A drone's computer module is clamped to its cooler by four sprung screws, which need something to pull on beneath the module's board. Datum: the board's underside, below the middle of the processor; mm.

- Screws come from above through 2.75 holes at (±14, ±12.5). Each has a 2.5 shoulder that must seat at the board's underside, and an M2 thread 2.5 long below it.
- Each screw pulls up with 11.6 N, continuously. The processor presses the board down in the middle with 46 N, and the board should bend as little as possible.
- Another circuit board lies 6.6 below.
- The underside of the module carries live contacts, so nothing may short them.
- 20 a year, one per aircraft.

Four pulls at the corners and a push in the middle suggest a cross: two arms, 3 mm wide, that meet under the processor, with a 5.5 mm eye at each screw.

Stiffness settles the material. Taken as a cantilever from the middle, an arm of 18.8 mm carries 11.6 N. In stainless steel 2 mm thick it bends 0.07 mm at 218 N·mm / 2 mm³ = 109 MPa. Aluminium of the same size would bend nearly three times as far.

The thickness also gives the M2 threads five turns, so the plate needs no nuts in the gap below. The thread is narrower than the shoulder, which seats on the plate's face and fixes how far the springs are squeezed.

The outline is flat and laser-cut from sheet, then drilled and tapped. Stainless sheet is stocked 2 mm thick, and the plate keeps that thickness: at 1.9 it would have to be ground down by 0.1, and its arms would be less stiff. Of the 6.6 mm below the board it leaves 4.6, and 4.1 under the screws' ends. Powder coating, with the threads plugged, insulates it from the board.

The model, in CadQuery:

```python
"""Back plate. Takes the cooler's screws under the computer module; its coat insulates it from the board.
Origin on the plate's lower face, below the middle of the processor; the board's underside is at z = 2"""

import math
import cadquery as cq

SIDES = (-1, 1)
CORNERS = [(-1, -1), (1, -1), (1, 1), (-1, 1)]
SINK_SCREWS = [(sx * 14, sy * 12.5) for sx, sy in CORNERS]
BACK_T, BACK_ARM_W, BACK_EYE_D = 2, 3, 5.5  # the thickness is that of stock sheet

x, y = SINK_SCREWS[2]
reach = math.hypot(x, y)
tip = reach + BACK_EYE_D / 2
neck = reach - math.sqrt((BACK_EYE_D / 2) ** 2 - (BACK_ARM_W / 2) ** 2)  # where the arm's sides meet the eye

# a straight arm with an eye at each end
arm = (
    cq.Workplane("XY")
    .moveTo(-neck, -BACK_ARM_W / 2)
    .lineTo(neck, -BACK_ARM_W / 2)
    .threePointArc((tip, 0), (neck, BACK_ARM_W / 2))
    .lineTo(-neck, BACK_ARM_W / 2)
    .threePointArc((-tip, 0), (-neck, -BACK_ARM_W / 2))
    .close()
    .extrude(BACK_T)
)
arms = [arm.rotate((0, 0, 0), (0, 0, 1), s * math.degrees(math.atan2(y, x))) for s in SIDES]

plate = (
    arms[0]
    .union(arms[1])
    .edges("|Z")  # the inside corners
    .fillet(1.5)
    .faces(">Z")
    .workplane(origin=(0, 0, BACK_T))
    .pushPoints(SINK_SCREWS)
    .hole(2)
)

result = plate
```
